The whole weight of a forklift's cross-travelling boom and its pallet, 16 kN, rests on a single roller. Design the member that holds the roller's stub in the boom.

Datum: the roller's axis, which points to the rear. The roller is 72 in diameter and 29 wide, and runs on a steel bar; its middle is 15 behind your part's rear face. The bar's front edge reaches just under that face, so nothing may come lower than 33 below the axis. The stub has a 44 mm spigot, 19.5 long, and is welded in. A shaft's tube turns 25 in front of your part's rear face.

The boom's two side plates are 104.6 apart. Higher up, a 9.5 thick arm that pulls a cable chain is to be welded to your part's rear face, 202 to 211.5 above the axis. 40 boom assemblies a year.

The roller overhangs by only 15 mm, so a plate across the boom can hold it: 16 kN at 24.5 mm from the plate's middle is under 0.4 kN m. I take 19.05 mm S355, so that the spigot passes right through and can be welded. That leaves 6 mm to the shaft's tube. The hole is 44.4.

A square-edged hole would give that weld no place. The spigot ends flush with the front face, which leaves no corner for a fillet, and the roller runs too close to the rear face for a bead there. With 0.2 mm of play all round, the weld alone may have to carry 16 kN at 34 mm, 0.54 kN m. So the hole's front edge has a bevel of 5 mm at 45 degrees, to be filled all round; the weld then bends at about 70 MPa. The stub must be welded in before the plate goes into the boom: afterwards the side plates, and the boom's throat plate 103 mm in front, keep the torch from getting all round. The weld must be ground flush by then too: the shaft's lower pinion, 100 mm in diameter, is fitted through the gap between this plate and the throat plate, with under 3 mm to spare.

The plate is 104.6 wide and is welded to both side plates. Its lower edge is 32.75 below the axis, which clears the bar by about 3 mm. Only 10.5 mm of steel remains under the hole, and 5.5 mm at the front face, where the bevel is. The bar pushes the stub upward, toward the solid plate above, but the overhang also levers the spigot's front end down. If the weld in the bevel counts for nothing, the spigot bears only on the 14 mm of hole behind it, with 16 x 15 / 14 = 17.1 kN. Even if the strip under the hole bore that alone, as a beam of 44 mm with fixed ends, it would see about 310 MPa. S355 of this thickness yields at 345 MPa, so it holds.

Upward it runs on to 217 above the axis, 250 in all. That gives long welds to the sides, and a seat for the cable chain's arm with 6 mm over it for the weld. Outline and hole are laser-cut, and the bevel is milled afterwards.

The part in OpenSCAD (millimetres):

```openscad
// Carrier plate.
//
// x runs across the boom, y up and z to the front. The rear face is z = 0, and the roller's axis is at x = 0, y = 544.75.

$fn = 96;

T13 = 12.7;
T19 = 19.05;
YOKE_D = 72;
TRACK_MID = 708;
TRACK_GAP = 231;
CARRIER_BAR = 31.75;
BOOM_HALF = 65;
BOOM_INSIDE = BOOM_HALF - T13;
CARRIER_Z = TRACK_MID - TRACK_GAP + CARRIER_BAR + YOKE_D / 2;
CARRIER_PLATE_Z = [512, 762];
CARRIER_SEAT = 44;
SEAT_BEVEL = 5;  // filled by the stub's weld, which is ground flush
eps = 0.01;

module seat_hole(d) {
    translate([0, 0, -eps])
        cylinder(d = d, h = T19 + 2 * eps);
    // the hole's front edge
    translate([0, 0, T19 - SEAT_BEVEL])
        cylinder(r1 = d / 2, r2 = d / 2 + SEAT_BEVEL + eps, h = SEAT_BEVEL + eps);
}

module carrier_plate() {
    difference() {
        translate([-BOOM_INSIDE, CARRIER_PLATE_Z[0], 0])
            cube([2 * BOOM_INSIDE, CARRIER_PLATE_Z[1] - CARRIER_PLATE_Z[0], T19]);
        translate([0, CARRIER_Z, 0])
            seat_hole(CARRIER_SEAT + 0.4);
    }
}

carrier_plate();
```
